Between the drone's thin plastic belly and the deck above it, something must spread the loads of a leg and a payload screw. Design that piece; there are four per aircraft, so 240 a year.

Datum: the axis of an M3 pillar that stands on the deck, x toward the middle of the aircraft. An M3 screw comes up from below into the pillar, and its head must lie flush, because the belly's skin covers it. The leg bracket below uses four M4 screws, at x ±18.5 and y ±7 mm. One payload screw, M4, sits at x = 34 mm. There is no access for nuts above.

Loads: the payload pulls down with 40 N at its screw, 8 kg shared by four at 2 g. In a hard landing the leg pushes up with about 310 N. Some damp gets in. Mass matters.

Without access for nuts, the piece must hold the threads itself. I cut it from 4 mm 6061-T6 plate by laser, then drill and tap; an M4 gets more than five turns. Tumbling finishes it.

The body is 47 × 23 mm, which leaves 5 mm outside the bracket's screw centres along x and 4.5 mm across. A lug 11 mm wide reaches out to the payload screw. The M3 hole in the middle is countersunk from below, so the skin lies flat over the head.

Landing push goes straight up through the plate into the deck. The payload bends it. If the pillar screw alone holds it, the weakest section is beside the window: 40 N × 25 mm ÷ 21.3 mm³ = 47 MPa, well below this alloy's yield.

Two windows, 8 × 15 mm, save 2.4 g a plate. They stop short of the countersink, so the middle keeps a full-width bridge 12 mm long.

CAD program (FreeCAD, mm):

```python
"""Backing plate. Lies between belly and deck under a pillar. It takes a leg bracket's screws, and one of the payload's in its lug"""

import FreeCAD as App
import Part
from FreeCAD import Vector

CLEAR_M3 = 3.4
SINK_M3 = 6.8
SIDES = (1, -1)
THICK_PLATE = 4
LEG_X = 76
BRACKET_L = 23
BRACKET_W = 47
BRACKET_HOLES = (37, 14)
PAYLOAD_X = 42


def corners(x, y, z=0.0):
    return [Vector(i * x / 2, j * y / 2, z) for i in SIDES for j in SIDES]


def rounded_plate(length, width, radius, x=0.0):
    box = Part.makeBox(length, width, THICK_PLATE, Vector(x - length / 2, -width / 2, 0))
    upright = [e for e in box.Edges if e.BoundBox.ZLength > THICK_PLATE / 2]
    return box.makeFillet(radius, upright)


lug = LEG_X - PAYLOAD_X
lug_r = 11 / 2
low, high = Vector(lug, -lug_r, 0), Vector(lug, lug_r, 0)
outline = Part.Wire([
    Part.LineSegment(Vector(0, -lug_r, 0), low).toShape(),
    Part.Arc(low, Vector(lug + lug_r, 0, 0), high).toShape(),
    Part.LineSegment(high, Vector(0, lug_r, 0)).toShape(),
    Part.LineSegment(Vector(0, lug_r, 0), Vector(0, -lug_r, 0)).toShape(),
])
arm = Part.Face(outline).extrude(Vector(0, 0, THICK_PLATE))

plate = rounded_plate(BRACKET_W, BRACKET_L, 5).fuse(arm).removeSplitter()
for i in SIDES:
    plate = plate.cut(rounded_plate(8, 15, 3, i * 20 / 2))
for p in corners(*BRACKET_HOLES) + [Vector(lug, 0, 0)]:
    plate = plate.cut(Part.makeCylinder(4 / 2, THICK_PLATE, p))
plate = plate.cut(Part.makeCylinder(CLEAR_M3 / 2, THICK_PLATE))
plate = plate.cut(Part.makeCone(SINK_M3 / 2, CLEAR_M3 / 2, (SINK_M3 - CLEAR_M3) / 2))

result = plate.removeSplitter()
Part.show(result)
```
